- Joins a motor's shaft to a hollow lead screw in a prosthetic thumb, and takes the screw's pull when the thumb opens or is pushed from behind.
- Datum: running face of a fixed bronze bush, z = 0; bush bore 4.05 mm, flange 8.2 mm.
- Lead screw's journal: 3.98 mm in diameter, through the bush, ending at z = 4.35 with a 0.3 mm chamfer.
- Motor shaft: 2 mm, inside the journal, with a flat 0.75 mm from the axis. A 2.3 mm cross hole in the journal at z = 2.35 gives access to it.
- Room: a window 11.6 mm wide that ends at z = 4.75; the collar goes in from the side.
- Pull: 300 N at most, toward the bush. Torque: about 90 mN m.
- Greased; 0.05 mm of end play wanted.
- 600 a year.

The collar has to hold 300 N along the journal and turn the screw, in less than 5 mm of height. I turn it from stainless 303, 4.3 mm long with a 4.00 mm bore, and bond it to the journal. The journal's chamfer and cross hole leave π × 4 × 4.0 − π / 4 × 2.3² = 46 mm² of bond, which sees about 300 / 46 = 6.5 MPa.

The body is 8 mm in diameter, which leaves 2 mm of thread for an M2 set screw. The screw goes through the journal's hole onto the motor's flat and brings the torque into the collar; the bond passes it on to the journal. A 3 mm long one ends under the surface.

Toward the bush a spigot of 5.5 mm stands out by 0.3 mm. It runs on 10.9 mm² of bronze, so the 300 N makes 28 MPa. The full 8 mm face would lower the pressure, but it would rub at a mean radius of 3.0 mm instead of 2.4, and the motor has to overcome that when it opens the thumb.

The model, in build123d:

```python
"""Drive collar. It is bonded onto the journal, and its spigot runs on the thrust bush; its set screw goes through the lead screw onto the flat of the motor's shaft. Here z = 0 is the set screw's axis, 2.35 mm above the bush's running face."""

import math
from build123d import *

LEAD_IN = 0.3
GRUB_D = 2
THRUST_BEARING = (4, 9, 4)  # F4-9M, a grooved thrust ball bearing: 640 N static
GUIDE_BEARING = (4, 7, 2.5)
BEARING_GAP = 0.2
GUIDE_AT = THRUST_BEARING[2] + BEARING_GAP  # from the screw's shoulder
FRAME_Z = (12, 35)
COLLAR_D = 8
COLLAR_L = 4
GRUB_Z = 21


def sin(a):
    return math.sin(math.radians(a))


def tan(a):
    return math.tan(math.radians(a))


def outline(*corners):
    """A face through corners (u, v) or (u, v, fillet radius)."""
    points, ends, edges = [Vector(*c[:2]) for c in corners], [], []
    for k, (p, corner) in enumerate(zip(points, corners)):
        a, b = (points[k - 1] - p).normalized(), (points[(k + 1) % len(points)] - p).normalized()
        r, half = corner[2] if len(corner) > 2 else 0, a.get_angle(b) / 2
        ends.append((p + a * (r / tan(half)), p + (a + b).normalized() * (r / sin(half) - r), p + b * (r / tan(half))) if r else (p, None, p))
    for (start, middle, end), following in zip(ends, ends[1:] + ends[:1]):
        if middle is not None:
            edges.append(Edge.make_three_point_arc(start, middle, end))
        if (following[0] - end).length > 1e-6:
            edges.append(Edge.make_line(end, following[0]))
    face = Face(Wire(edges))
    return face if face.normal_at().Z > 0 else -face


def spun(profile):
    """A profile of (radius, z) corners, as a face for a revolve about z."""
    return Plane.XZ * outline(*profile)


def post(x, z, d, start, end, taper=0.0):
    """A round along y through (x, z), with the diameter d at start."""
    plane = Plane((x, start, z), z_dir=(0, math.copysign(1, end - start), 0), x_dir=(0, 0, 1))
    length = abs(end - start)
    return Solid.make_cone(d / 2, d / 2 - length * tan(taper), length, plane) if taper else Solid.make_cylinder(d / 2, length, plane)


def turned_piece(outside, inside=()):
    """A turned shape from its outer profile and its bore, both listed from low z to high."""
    with BuildPart() as piece:
        revolve(spun([*outside, *(inside[::-1] or [(0, outside[-1][1]), (0, outside[0][1])])]), Axis.Z)
    return piece.part


def ring_profile(d, z0, z1, lead=LEAD_IN):
    """An outside with both edges chamfered; a bore takes a negative lead."""
    return [(d / 2 - lead, z0), (d / 2, z0 + abs(lead)), (d / 2, z1 - abs(lead)), (d / 2 - lead, z1)]


COLLAR_FOOT, COLLAR_BORE, COLLAR_SPIGOT_D = FRAME_Z[0] + GUIDE_AT + GUIDE_BEARING[2] - GRUB_Z, GUIDE_BEARING[0], 5.5
COLLAR_PROFILE = [(COLLAR_SPIGOT_D / 2, COLLAR_FOOT), (COLLAR_SPIGOT_D / 2, -COLLAR_L / 2), *ring_profile(COLLAR_D, -COLLAR_L / 2, COLLAR_L / 2)]

with BuildPart() as collar:
    add(turned_piece(COLLAR_PROFILE, [(COLLAR_BORE / 2, COLLAR_FOOT), (COLLAR_BORE / 2, COLLAR_L / 2)]))
    add(post(0, 0, GRUB_D, 0, 5), mode=Mode.SUBTRACT)

result = collar.part
```
